- A sprung hook that catches the lug of a glass clamp and is released by a thumb.
- Datum: the pivot, a 4 mm steel pin. "Up" is away from the core; "back" is toward the thumb.
- Lug: 3 mm thick. Latched, its upper face lies 29 mm up, rising 10 degrees toward the back, with its rear edge 6 mm in front of the pivot. It arrives from above and must push the arm aside. It pulls up with as much as 20 N.
- Housing: a slot 9 mm wide, with a flat wall 4 mm in front of the pivot, reaching 7.5 mm up and well below.
- Spring: 10 mm outside, 6.8 mm bore, 13 mm behind the pivot. Its end presses up with 75 N, 0.5 mm below pivot level.
- A bench 45 mm up may press on it with 55 N without unlatching it.
- Thumb: up to 100 N.
- Buffer and detergent, daily.
- Needed: 8,000 a year.

The arm is a stiff lever used wet every day, so it is moulded in glass-filled PBT, pulled along the pivot. It is 8.5 mm wide, cored from both sides to a 4 mm web with 2.2 mm rims. Even the full thumb moment, 100 x 46 = 4,600 N mm, gives only about 50 MPa in the stem.

A ramp on top lets the lug push the hook back. The hook's underside is cut back by 10 degrees to match the lug. That shortens the lever with which a pull can open it from 9 to 3.8 mm, so the spring's 980 N mm holds about 255 N.

The stem rests on the housing's wall. A heel 10 mm below the pivot meets the same wall after 9 degrees, when the hook has moved 4.5 mm; the lug needs 3.

The crest that touches the bench lies only 10.5 mm behind the pivot, so it takes 93 N there to open the arm. The ribbed thumb pad reaches 25 mm back and sits lower, clear of the bench. A small spigot under the tail keeps the spring in place.

The part in CadQuery (millimetres):

```python
"""Latch arm. A clamp's lug rides down the ramp and under the undercut hook. The stem rests on the housing's front wall; the heel meets that wall when the hook is open.
Face down, the core stands on the crest, close behind the pivot, and the thumb ribs clear the bench."""

from math import cos, radians, sin, tan
import cadquery as cq

DRAFT = 1
EAR_Z = 58
HOUSING_Z = 20.5
ARM_W, ARM_NOSE, ARM_STEM, ARM_BACK, ARM_CREST, ARM_TIP, HOOK_Z = 8.5, -9, -4.75, 3.5, 10.5, 25, 29
HOOK_UNDERCUT, RIB_DROP = 10, 0.5  # degrees; the thumb ribs lie below the crest
ARM_RIM = 2.2
ARM_WEB = 4
ARM_SWING = 9
ARM_HEEL = 10
SLOT_Y = 4
PIVOT_Y = 8
PIVOT_Z = 13
PIVOT_BORE = 4.2
SPRING_ARM = 13
SPRING_SEAT = 0.5
SPRING_D = 10

stem, back, nose, crest, tip, top = ARM_STEM, ARM_BACK, ARM_NOSE, ARM_CREST, ARM_TIP, EAR_Z - PIVOT_Z
pad, wall, swing = top - RIB_DROP - 0.8, SLOT_Y - PIVOT_Y, radians(ARM_SWING)
throat = HOOK_Z + (stem - 0.75 - nose) * tan(radians(HOOK_UNDERCUT))
heel, tail = (wall + ARM_HEEL * sin(swing)) / cos(swing), SPRING_ARM + SPRING_D / 2
hook = [(tip, top - 7), (tip, pad), (crest + 2.5, pad), (crest, top), (crest - 1, top), (stem + 0.25, top - 3.5), (nose, HOOK_Z + 1), (nose, HOOK_Z),
        (stem - 0.75, throat), (stem, throat - 1.5), (stem, 12)]
foot = [(wall, HOUSING_Z - PIVOT_Z - 0.3), (wall + 0.2, 0), (heel, -ARM_HEEL), (1.8, -ARM_HEEL), (4, -2.5), (7, -SPRING_SEAT), (tail, -SPRING_SEAT), (tail, 2.5), (back + 2, 6), (back, 8)]
outline = [*hook, *foot, (back, top - 12), (back + 3, top - 9)]

arm = cq.Workplane("YZ").polyline(outline).close().extrude(ARM_W / 2, taper=DRAFT)

# thumb ribs
ribs = (
    cq.Workplane("YZ")
    .pushPoints([(tip - 1.2 - 3.8 * i, pad - 0.2) for i in range(3)])
    .circle(1)
    .extrude(ARM_W / 2 - 0.3, taper=DRAFT)
)

# cored flank, round a hub at the pivot
flank = cq.Workplane("YZ", origin=(ARM_W / 2, 0, 0))
hub = flank.circle(PIVOT_BORE / 2 + ARM_RIM).extrude((ARM_WEB - ARM_W) / 2)
core = (
    cq.Workplane("YZ", origin=(ARM_W / 2, 0, 0))
    .polyline(outline)
    .close()
    .offset2D(-ARM_RIM)
    .extrude((ARM_WEB - ARM_W) / 2)
    .cut(hub)
)
arm = arm.union(ribs).cut(core).mirror("YZ", union=True)

# spigot for the spring
spigot = cq.Workplane("XY").moveTo(0, SPRING_ARM).rect(5.8, 3).extrude(2.5, taper=8).mirror("XY")
bore = cq.Workplane("YZ").circle(PIVOT_BORE / 2).extrude(ARM_W / 2, both=True)

result = arm.union(spigot).cut(bore)
```
